For the aiming drive of a water cannon we need the screw that turns a throated bronze wheel of 56 teeth, module 2 and 16 mm face, cut for a single-start mate of 25 mm pitch diameter at 68.5 mm between axes; the wheel delivers 110 N m, 150 at peak, and should hold still without power. Along the screw's axis from the mesh's middle, 7002 bearings (15 × 32 × 9) have their inner faces at -48 and +48, the motor's tang, 8.6 × 4.9, reaches from -58 to -50 and brings 5 N m, a seal for a 10 mm shaft lies from 58 to 65, and a hand knob with a 10 bore sits from 70 to 94. It goes in endways through the 32 mm bearing bore, may get damp, and 200 are needed a year.

A peak of 150 N m on the wheel's 56 mm radius pushes the screw endways with 2.7 kN, so both bearings need solid shoulders. I turn the whole shaft from 420 stainless, cut the thread, harden it, grind the journals and polish the flanks. It resists damp and stays harder than the bronze, so the bought wheel takes the wear.

The single thread has a 6.28 mm lead, an angle of 4.6°. It holds while friction stays above about 0.075, which needs testing under vibration. The threaded part is 36 long, where the usual rule, 2 × module × √(teeth + 1), asks for 30. Its outside is 29, so it passes the 32 bore.

Necks of 19.5, just under the thread's root, run out to the shoulders at 48 each way. The journals are 15 with a light press fit. A slot 5 wide and 8 deep takes the motor's tang with a little play. The other end steps down to 10 for the seal and knob, and stops at 88.

The part in CadQuery (millimetres):

```python
"""Worm."""

from math import pi, radians, tan
import cadquery as cq

TIGHT = 0.012  # interference of a bearing seat: the upper limit of k6 on a 15 mm shaft
WORM_MODULE = 2
WORM_D = 25
WORM_LEAD = pi * WORM_MODULE
WORM_SHOULDER = 48
WORM_HALF = 18
WORM = (-57, (15 + TIGHT, -WORM_SHOULDER), (19.5, -WORM_HALF), (WORM_D + 2 * WORM_MODULE, WORM_HALF), (19.5, WORM_SHOULDER), (15 + TIGHT, 58), (9.97, 88))
TANG_SLOT = (5, 8)


def turned(steps, edge=0.5):
    """Stacks the steps of a shaft along z, with their square outer corners chamfered."""
    z, shaft = steps[0], cq.Workplane("XY")
    for diameter, end in steps[1:]:
        step = cq.Workplane("XY", origin=(0, 0, z)).circle(diameter / 2).extrude(end - z)
        # the shaft is thickest in the middle, so the outer corners face away from it
        if z < 0:
            step = step.faces("<Z").edges().chamfer(edge)
        if end > 0:
            step = step.faces(">Z").edges().chamfer(edge)
        shaft = shaft.union(step)
        z = end
    return shaft


root, over = WORM_D / 2 - 1.25 * WORM_MODULE, WORM_D / 2 + 1.25 * WORM_MODULE
half = lambda r: WORM_LEAD / 4 + (r - WORM_D / 2) * tan(radians(20))
helix = cq.Workplane(obj=cq.Wire.makeHelix(WORM_LEAD, WORM_LEAD, WORM_D / 2))
groove = (
    cq.Workplane("XZ")
    .polyline([(root, -half(root)), (over, -half(over)), (over, half(over)), (root, half(root))])
    .close()
    .sweep(helix, isFrenet=True)
)

worm = turned(WORM).rotate((0, 0, 0), (0, 0, 1), 45)
for k in range(-4, 4):
    worm = worm.cut(groove.translate((0, 0, k * WORM_LEAD)))
worm = worm.cut(
    cq.Workplane("XY", origin=(0, 0, WORM[0]))
    .box(20, TANG_SLOT[0], TANG_SLOT[1], centered=(True, True, False))
)

result = worm
```
